Two of these bars, side by side at 10 mm centres, make one arm of a teaching quadcopter. We need 12,000 a year.

Measure along the bar from its innermost fastening point. Plates 10 mm apart hold the root. Fasteners enter from above at 0 and 20 mm and from below at 10 mm. The motor's holder is fastened from above at 70 and 90 mm. Students will want to fix parts of their own in between, on the same 10 mm pitch.

Each fastener needs a 6 mm hole with four keyways, 1.4 mm wide and 7.2 mm across. Its barbs catch on a 45 degree seat, 2.4 mm short of the far face, in a 7.6 mm counterbore.

The motor, at 117 mm, lifts each bar with 3 N. Beside the root stands a block whose face runs at 45 degrees to the bar, 6.5 mm from the zero point. The motor's housing starts at 100 mm.

At 12,000 a year a mould pays. Glass-filled nylon gives a stiff bar that survives knocks.

- **Size:** 10 mm high to fill the gap between the plates, and 9.9 mm wide so that neighbours on the 10 mm pitch don't bind.
- **Holes:** ten on the pitch, which covers all five fastening points and leaves the others to students. Both ends of each hole have the counterbore and seat, so fasteners can enter from either face.
- **Ends:** rounded to 4.95 mm. A square corner would reach 7.0 mm from the zero point and hit the block at 6.5 mm.
- **Strength:** the worst section is at the 20 mm hole, with 3 x 97 = 291 N mm. About 1.1 mm of wall stands beside each counterbore. The section modulus is about 36 mm3, so the stress is 8 MPa.
- **Moulding:** the bar parts at mid-height, with 0.5 degrees of draft both ways. Pockets 2 mm wide and 8 mm deep thin the lumps between holes, which would otherwise sink.

CAD program (CadQuery, mm):

```python
"""Arm beam."""

import math
import cadquery as cq

DRAFT = 0.5
SLOPE = math.tan(math.radians(DRAFT))
GRID = 10
BEAM_W = 9.9
HOLE_D = 6
CBORE_D, CBORE_DEPTH = 7.6, 2.4  # room for a lock's barbs
KEYWAY_W, KEYWAY_D = 1.4, 7.2
CORING_D, CORING_DEPTH, CORING_Y = 2, 8, 2.9  # pockets under a beam thin the lumps between its holes
ARM_HOLES = 10
EDGE_R = 0.5
LEAD_IN = 0.4


def cone(r1, r2, height, z=0):
    """A cone on the z axis, standing at height z."""
    return cq.Workplane(obj=cq.Solid.makeCone(r1, r2, height, pnt=cq.Vector(0, 0, z)))


def keyway(length, width):
    """A pair of opposite keyways, widening upwards from the middle of the hole."""
    growth = GRID * SLOPE
    return (
        cq.Workplane("XY")
        .rect(length, width)
        .workplane(offset=GRID / 2)
        .rect(length + growth, width + growth)
        .loft(ruled=True)
    )


def keyed_hole():
    """The system's hole through one grid unit, about its middle: four keyways, and at each end a counterbore with a seat for the barbs."""
    seat = GRID / 2 - CBORE_DEPTH
    return (
        cone(HOLE_D / 2, HOLE_D / 2 + GRID / 2 * SLOPE, GRID / 2)
        .union(keyway(KEYWAY_D, KEYWAY_W))
        .union(keyway(KEYWAY_W, KEYWAY_D))
        .union(cone(CBORE_D / 2, CBORE_D / 2 + GRID / 3 * SLOPE, GRID / 3, seat))
        .union(cone(HOLE_D / 2 - LEAD_IN, HOLE_D / 2 + LEAD_IN, 2 * LEAD_IN, seat - 2 * LEAD_IN))
        .mirror("XY", union=True)
    )


def coring(holes):
    """The pockets between a beam's holes, open below."""
    pocket = cone(CORING_D / 2, CORING_D / 2 - CORING_DEPTH * SLOPE, CORING_DEPTH).val()
    return (
        cq.Workplane("XY")
        .pushPoints([((k + 0.5) * GRID, y, -GRID / 2) for k in range(holes - 1) for y in (-CORING_Y, CORING_Y)])
        .eachpoint(lambda loc: pocket.moved(loc))
    )


holes = ARM_HOLES

hole, pockets, span = keyed_hole().val(), coring(holes), (holes - 1) * GRID
bar = (
    cq.Workplane("XY")
    .center(span / 2, 0)
    .slot2D(span + BEAM_W, BEAM_W)
    .extrude(GRID / 2, taper=DRAFT)
    .faces(">Z")
    .edges()
    .fillet(EDGE_R)
    .mirror("XY", union=True)
)
keyed_holes = (
    cq.Workplane("XY")
    .pushPoints([(k * GRID, 0) for k in range(holes)])
    .eachpoint(lambda loc: hole.moved(loc))
)

result = bar.cut(keyed_holes).cut(pockets)
```
